We need the inner half of a tambourine's handle, to be cemented into an ABS hoop. All radii are from the hoop's axis; x is measured from the handle's centre line.

The hoop offers a tongue 30 mm wide with its top at radius 93 mm. Along each side of it runs a ledge at 97.5 mm, as far as shoulders 38.5° either side of centre. From there on the hoop is a band whose inner face is at 97.1 mm. At x = ±55.5 mm, hooks 3.2 mm thick stand parallel to the centre line and reach radius 89.5 mm. Their sides lean 3°. Beyond them the tongue ramps down to the band, which flexes when struck and must stay free. The hoop's back is 33.6 mm wide and ends at radius 101.2 mm.

Hoop and handle together should be 18 to 25 mm thick, with at least 100 mm for the fingers. Discs sweep 20.6 mm round pins at radius 96.5 mm, 60° either side of centre.

The hand holds against a 100 N blow on the far rim. Gloss red, sweaty hands, 30,000 a year.

The handle has to be thick for the hand but thin for the mould. I choose red ABS, which cements to the hoop, and injection mould it in a two-part tool that opens along the centre line.

The crown lies at radius 80 mm, which makes the whole handle 21.2 mm thick. The ends at ±43.5° leave about 110 mm between their rounded edges, and about 7 mm to the discs.

Eighteen pockets, six along and three across, go right through to the tongue. The broad cross ribs between them are slit from below, because they would otherwise be about 6 mm thick and sink. Ejector pins push where these ribs cross the long ones, and leave eight shallow spots.

The underside has 0.1 mm of play round the tongue and hooks for cement. The notches run parallel to the centre line, so the piece drops straight on. Beyond the hooks it stands up to 0.6 mm clear of the band.

The part in FreeCAD (millimetres):

```python
"""Grip."""

import FreeCAD as App
import Part
from FreeCAD import Vector
from math import cos, hypot, radians, sin, sqrt, tan

HOOP_R = 8 * 25.4 / 2
BAND_W = 39
BAND_WALL = 4.5  # in the middle plane, where the hoop's mould parts
BAND_R = HOOP_R - BAND_WALL
BAND_DRAFT = 0.75  # the draft of the hoop's inner face, which the grip's underside follows
BAND_SLOPE = tan(radians(BAND_DRAFT))
DRAFT = 1
BAND_END = 38.5  # degrees from the middle of the grip to each shoulder
BACK_R = 101.2
SEAM_R = 97.5  # the hoop's ledge along each flank; the underside's cut ends the grip 0.3 short of it
TONGUE_R, TONGUE_W, TONGUE_END = 93, 30, 40.5  # it locates the grip and floors its pockets
TONGUE_FILLET = 0.6  # its edges lead the grip on
RAMP_Y = BAND_R * cos(radians(TONGUE_END))
HOOK_X, HOOK_T, HOOK_TIP_R = 55.5, 3.2, 89.5  # a hook across each end of the tongue leans over the band and holds the fins down
HOOK_DRAFT, HOOK_FILLET = 3, 1  # both hooks stand along y, the way that the grip goes on
RIB_OFFSET = 4.5  # two long ribs run along the grip, so far either side of its middle
GRIP_END = 43.5  # degrees from its middle to each end
GRIP_W, GRIP_R = 34, 80
GRIP_CROWN_R, GRIP_FILLET = 26, 9
GRIP_NOSE_R, GRIP_NOSE_FILLET = 45, 5
FLANK_SLOPE = tan(radians(1.5))  # the draft of its flanks, and of the tongue's
GRIP_PLAY = 0.1  # it seats on top of the tongue, and the cement fills this gap elsewhere
NOSE_PLAY = 0.6  # beyond the hooks it stands clear and uncemented, so the band flexes freely under its noses
POCKETS = [(1.2, 19, 29, 2.5), (24.5, 39, 26, 3.5), (45, 70, 26, 3.5)]
POCKET_FILLET = 1
CROSS_RIBS = [(before[1] + after[0]) / 2 for before, after in zip(POCKETS, POCKETS[1:])]  # x of the broad ones
SPOT_D, SPOT_DEPTH = 4, 0.3  # an ejector pin leaves a shallow round spot wherever they cross the long ribs
CORING_T, CORING_W, CORING_CAP, CORING_FILLET = 2.6, 27, 2.2, 0.8  # the broad cross ribs are cored from below

ORIGIN = Vector(0, 0, 0)
X_AXIS, Z_AXIS = Vector(1, 0, 0), Vector(0, 0, 1)


def fillet_corners(face, radius, corners):
    """The flat face with a fillet at each of these vertices."""
    up = face.normalAt(0, 0)
    prism = face.extrude(up)
    middles = [v.Point + up * 0.5 for v in corners]
    edges = [e for e in prism.Edges if any(e.CenterOfMass.distanceToPoint(m) < 1e-4 for m in middles)]
    return min(prism.makeFillet(radius, edges).Faces, key=lambda f: f.CenterOfMass.dot(up))


def drafted_block(length, width, fillet, height):
    """A block on the XY plane with rounded corners, which narrows upward by the draft."""
    x, y = length / 2 - fillet, width / 2 - fillet
    sections = []
    for z in (0, height):
        r = fillet - z * tan(radians(DRAFT))
        # The sides draw in as far as the corners' radius shrinks
        arcs = [
            Part.makeCircle(r, Vector(cx, cy, z), Z_AXIS, start, start + 90)
            for cx, cy, start in ((x, y, 0), (-x, y, 90), (-x, -y, 180), (x, -y, 270))
        ]
        edges = []
        for arc, following in zip(arcs, arcs[1:] + arcs[:1]):
            edges += [arc, Part.makeLine(arc.Vertexes[-1].Point, following.Vertexes[0].Point)]
        sections.append(Part.Wire(edges))
    return Part.makeLoft(sections, True, True)


def rows(width, rib):
    """The middle and the width of each of the three rows that two long ribs leave."""
    inner, outer = RIB_OFFSET - rib / 2, RIB_OFFSET + rib / 2
    return [(0, 2 * inner), *((side * (width / 2 + outer) / 2, width / 2 - outer) for side in (1, -1))]


def tongue_outline(play, z):
    """The tongue's section at height z, seen along the hoop's axis: its top, and at each end a hook and a ramp."""
    recess = BAND_SLOPE * z  # the draft
    top_r, tip_r, root_r = TONGUE_R + recess, HOOK_TIP_R - play + recess, BACK_R - 1
    ramp_y = -RAMP_Y - recess
    end_x = BAND_R * sin(radians(TONGUE_END))
    root_y = -sqrt(root_r**2 - end_x**2)
    hook_slope = tan(radians(HOOK_DRAFT))
    half_t = HOOK_T / 2 + play - recess / cos(radians(HOOK_DRAFT))

    def flank(side, r):
        """Where a flank of the hook meets a circle about the hoop's axis."""
        slope = -side * hook_slope
        x = HOOK_X + side * half_t + slope * RAMP_Y
        y = -(slope * x + sqrt(r**2 * (1 + slope**2) - x**2)) / (1 + slope**2)
        return x + slope * y, y

    def at(x, y):
        return Vector(x, y, z)

    foot, inner, outer = flank(-1, top_r), flank(-1, tip_r), flank(1, tip_r)
    heel = (HOOK_X + half_t + hook_slope * recess, ramp_y)
    tip_y = -sqrt(tip_r**2 - HOOK_X**2)
    wire = Part.Wire([
        Part.Arc(at(-end_x, root_y), at(0, -root_r), at(end_x, root_y)).toShape(),  # its root lies in the back and the band
        Part.makeLine(at(end_x, root_y), at(end_x, ramp_y)),
        Part.makeLine(at(end_x, ramp_y), at(*heel)),
        Part.makeLine(at(*heel), at(*outer)),
        Part.Arc(at(*outer), at(HOOK_X, tip_y), at(*inner)).toShape(),
        Part.makeLine(at(*inner), at(*foot)),
        Part.Arc(at(*foot), at(0, -top_r), at(-foot[0], foot[1])).toShape(),
        Part.makeLine(at(-foot[0], foot[1]), at(-inner[0], inner[1])),
        Part.Arc(at(-inner[0], inner[1]), at(-HOOK_X, tip_y), at(-outer[0], outer[1])).toShape(),
        Part.makeLine(at(-outer[0], outer[1]), at(-heel[0], heel[1])),
        Part.makeLine(at(-heel[0], heel[1]), at(-end_x, ramp_y)),
        Part.makeLine(at(-end_x, ramp_y), at(-end_x, root_y)),
    ])
    face = Part.Face(wire)
    feet = [v for v in face.Vertexes if HOOK_TIP_R + 1 < hypot(v.X, v.Y) < TONGUE_R + 1]
    face = fillet_corners(face, HOOK_FILLET + recess, feet)
    tips = [v for v in face.Vertexes if hypot(v.X, v.Y) < HOOK_TIP_R + 1]
    return fillet_corners(face, HOOK_FILLET - recess, tips).OuterWire


def tongue(play=0):
    """The raised middle of the back's inner face, drafted both ways like the band. With play: its channel in the grip."""
    half_w = TONGUE_W / 2 + play
    section = Part.makePolygon([
        Vector(0, 0, 0),
        Vector(HOOP_R, 0, 0),
        Vector(HOOP_R, 0, half_w),
        Vector(0, 0, half_w - FLANK_SLOPE * HOOP_R),
        Vector(0, 0, 0),
    ])
    flanks = Part.Face(section).revolve(ORIGIN, Z_AXIS, 360)  # the draft of its sides
    drafted = Part.makeLoft([tongue_outline(play, 0), tongue_outline(play, half_w)], True, True)
    half = drafted.common(flanks)
    side = max(half.Faces, key=lambda f: f.CenterOfMass.z)
    half = half.makeFillet(TONGUE_FILLET, side.Edges)
    return half.fuse(half.mirror(ORIGIN, Z_AXIS))


def grip_body():
    """The grip's rounded bar, before its underside is fitted to the hoop."""
    half_w = GRIP_W / 2
    flank_r = GRIP_R + GRIP_CROWN_R - sqrt(GRIP_CROWN_R**2 - half_w**2)
    flank_z = half_w - FLANK_SLOPE * (SEAM_R - flank_r)
    low, high = Vector(flank_r, 0, -flank_z), Vector(flank_r, 0, flank_z)
    seam_low, seam_high = Vector(SEAM_R, 0, -half_w), Vector(SEAM_R, 0, half_w)
    section = Part.Face(Part.Wire([
        Part.Arc(low, Vector(GRIP_R, 0, 0), high).toShape(),
        Part.makeLine(high, seam_high),
        Part.makeLine(seam_high, seam_low),
        Part.makeLine(seam_low, low),
    ]))
    section = fillet_corners(section, GRIP_FILLET, [v for v in section.Vertexes if v.X < SEAM_R - 1])
    part = section.revolve(ORIGIN, Z_AXIS, 2 * GRIP_END + 2).rotated(ORIGIN, Z_AXIS, -90 - GRIP_END - 1)
    # A rounded nose at each end
    cut_z = half_w + 1
    cut_x = GRIP_NOSE_R - sqrt(GRIP_NOSE_R**2 - cut_z**2)
    for side in (1, -1):
        low, high = Vector(-side * cut_x, 0, -cut_z), Vector(-side * cut_x, 0, cut_z)
        far_low, far_high = Vector(side * half_w, 0, -cut_z), Vector(side * half_w, 0, cut_z)
        outline = Part.Wire([
            Part.Arc(low, ORIGIN, high).toShape(),
            Part.makeLine(high, far_high),
            Part.makeLine(far_high, far_low),
            Part.makeLine(far_low, low),
        ])
        beyond = Part.Face(outline).extrude(Vector(0, -HOOP_R, 0)).rotated(ORIGIN, Z_AXIS, side * GRIP_END)
        part = part.cut(beyond)
        nose = max(part.Faces, key=lambda f: side * f.CenterOfMass.x)
        edges = [
            e for e in nose.Edges if hypot(e.CenterOfMass.x, e.CenterOfMass.y) < SEAM_R - 1
        ]  # all but the one at the seam
        part = part.makeFillet(GRIP_NOSE_FILLET, edges)
    return part


def pockets():
    """The grip's pockets, all drawn toward the hoop's centre. Those at the ends run out through the noses."""
    parts = []
    for start, end, width, rib in POCKETS:
        x = (start + end) / 2
        y = 8 - sqrt(GRIP_R**2 - start**2)
        for middle, row_w in rows(width, rib):
            row = drafted_block(end - start, row_w, POCKET_FILLET, GRIP_W)  # right through, down to the tongue
            row = row.rotated(ORIGIN, X_AXIS, 90)
            parts += [row.translated(Vector(side * x, y, middle)) for side in (1, -1)]
    return Part.makeCompound(parts)


def spots():
    """The round spots on the grip's crown, drawn the same way as the pockets."""
    pins = [
        Part.makeCylinder(SPOT_D / 2, TONGUE_R, Vector(side * x, 0, z), Vector(0, -1, 0))
        for x in CROSS_RIBS
        for side in (1, -1)
        for z in (RIB_OFFSET, -RIB_OFFSET)
    ]
    return Part.makeCompound(pins).cut(Part.makeTorus(GRIP_R + GRIP_CROWN_R, GRIP_CROWN_R - SPOT_DEPTH))


def band_seat(play):
    """All that lies beyond the band's inner face, with so much play."""
    seat_r = BAND_R - play
    edge_r = seat_r + BAND_SLOPE * BAND_W
    section = Part.makePolygon([
        Vector(seat_r, 0, 0),
        Vector(edge_r, 0, -BAND_W),
        Vector(2 * HOOP_R, 0, -BAND_W),
        Vector(2 * HOOP_R, 0, BAND_W),
        Vector(edge_r, 0, BAND_W),
        Vector(seat_r, 0, 0),
    ])
    return Part.Face(section).revolve(ORIGIN, Z_AXIS, 360)


def nose_relief():
    """The room under each nose: over the band from the shoulder on, and round the ramp from the hook on."""
    length = 2 * BAND_R * sin(radians(BAND_END))
    between = Part.makeBox(
        length, 5 * HOOP_R, 3 * BAND_W, Vector(-length / 2, -5 * HOOP_R / 2, -3 * BAND_W / 2)
    )
    height, width = 2 * BAND_WALL, TONGUE_W + NOSE_PLAY
    spread = 2 * height * tan(radians(HOOK_DRAFT))
    middle_x, top_y = HOOK_X + GRIP_W / 2, NOSE_PLAY - RAMP_Y
    sections = []
    for y, extra in ((top_y, 0), (top_y - height, spread)):
        x, z = (GRIP_W + extra) / 2, (width + extra) / 2
        sections.append(Part.makePolygon([
            Vector(middle_x - x, y, -z),
            Vector(middle_x + x, y, -z),
            Vector(middle_x + x, y, z),
            Vector(middle_x - x, y, z),
            Vector(middle_x - x, y, -z),
        ]))
    ramp = Part.makeLoft(sections, True, True)
    return band_seat(NOSE_PLAY).cut(between).multiFuse([ramp, ramp.mirror(ORIGIN, X_AXIS)])


def underside():
    """All that lies under the grip: the band's inner face, the tongue, and a blade in each broad cross rib."""
    blade = drafted_block(CORING_T, CORING_W, CORING_FILLET, BAND_R - GRIP_R + CORING_T)
    blade = blade.rotated(ORIGIN, X_AXIS, -90)
    blades = Part.makeCompound([
        blade.translated(Vector(side * x, -sqrt(BAND_R**2 - x**2), 0)) for x in CROSS_RIBS for side in (1, -1)
    ])
    return (
        blades.common(Part.makeTorus(GRIP_R + GRIP_CROWN_R, GRIP_CROWN_R - CORING_CAP))
        .fuse(band_seat(GRIP_PLAY))
        .fuse(nose_relief())
        .fuse(tongue(GRIP_PLAY))
    )


grip = grip_body().cut(pockets()).cut(spots()).cut(underside())

result = grip
Part.show(result)
```
